An industrial camera of 6 W runs round the clock in a closed machine at up to 35 °C. A sink and fan above it take part of the heat; this sink, with a fan of its own, serves the underside.

Sizes in mm from the middle of the camera's four screw threads:

- Camera: underside 44 wide, reaching 17 to the front and 21 to the rear, with four M2.5 threads on a 24 square.
- Fan: 30 × 30 × 10, holes on the same 24 square, opening 28 across, mounted under the sink. Its screws run through to the camera.
- Flat side covers lie against the left and right sides of camera and sink, 44 apart. Each has two M2 screws into the sink, at ±13.5 along the camera and 12 below it.
- Air must be able to leave at the camera's front and rear ends.
- Quantity: 60 a year.

Air from the fan has to turn and leave at the two ends, so straight slots run the full 34 mm length. They are milled into a 6061 block, 44 wide and 15 high, below a 2 mm base that lies against the camera.

The slots are 3.4 wide and 13 deep. The four inner ones lie over the fan's opening and have 8 × 13 × 34 = 3,500 mm² of wall, against 1,500 mm² for the bare footprint. Fins of 1.6 mm stand between them. The two outer slots lie beyond the opening and get little air.

Solid lands, 5.6 wide, remain where the fan's screws pass, so the screws clamp through metal and not on thin fins.

The outer walls are 3.8 thick and take the covers' M2 threads, 3 mm from the lower edge. The camera's temperature still has to be measured.

CAD program (CadQuery, mm):

```python
"""Lower heat sink, drawn upside down: z = 0 is the face on the camera's underside, and z points down to the fan.
The origin is the middle of the camera's four threads; x runs along the camera."""

import cadquery as cq

CLEAR = {2: 2.4, 2.5: 2.9, 3: 3.4, 4: 4.5}

CAMERA_W = 44
FAN_HOLE = 12
SINK_L = 34
LOWER_SINK_H = 15
SINK_BASE, SINK_SLOT, SINK_SLOT_YS = 2, 3.4, (-16.5, -7.5, -2.5, 2.5, 7.5, 16.5)
SHROUD_SCREW_X = 13.5
SHROUD_EDGE = 3


def sink_holes(height):
    """The fan screws' holes, and the threads for the side covers' screws in the two side walls."""
    wall = CAMERA_W / 2 - SINK_SLOT_YS[-1] - SINK_SLOT / 2
    fan = cq.Workplane("XY").rarray(2 * FAN_HOLE, 2 * FAN_HOLE, 2, 2).circle(CLEAR[2.5] / 2).extrude(height)
    back = (
        cq.Workplane("XZ", origin=(0, CAMERA_W / 2, 0))
        .pushPoints([(x, height - SHROUD_EDGE) for x in (-SHROUD_SCREW_X, SHROUD_SCREW_X)])
        .circle(2 / 2)
        .extrude(wall + 1)
    )
    return fan, back, back.mirror("XZ")


height = LOWER_SINK_H

slots = (
    cq.Workplane("XY", origin=(0, 0, SINK_BASE))
    .pushPoints([(0, y) for y in SINK_SLOT_YS])
    .rect(SINK_L, SINK_SLOT)
    .extrude(height)
)
sink = cq.Workplane("XY").box(SINK_L, CAMERA_W, height, centered=(True, True, False)).cut(slots)
for holes in sink_holes(height):
    sink = sink.cut(holes)

result = sink
```
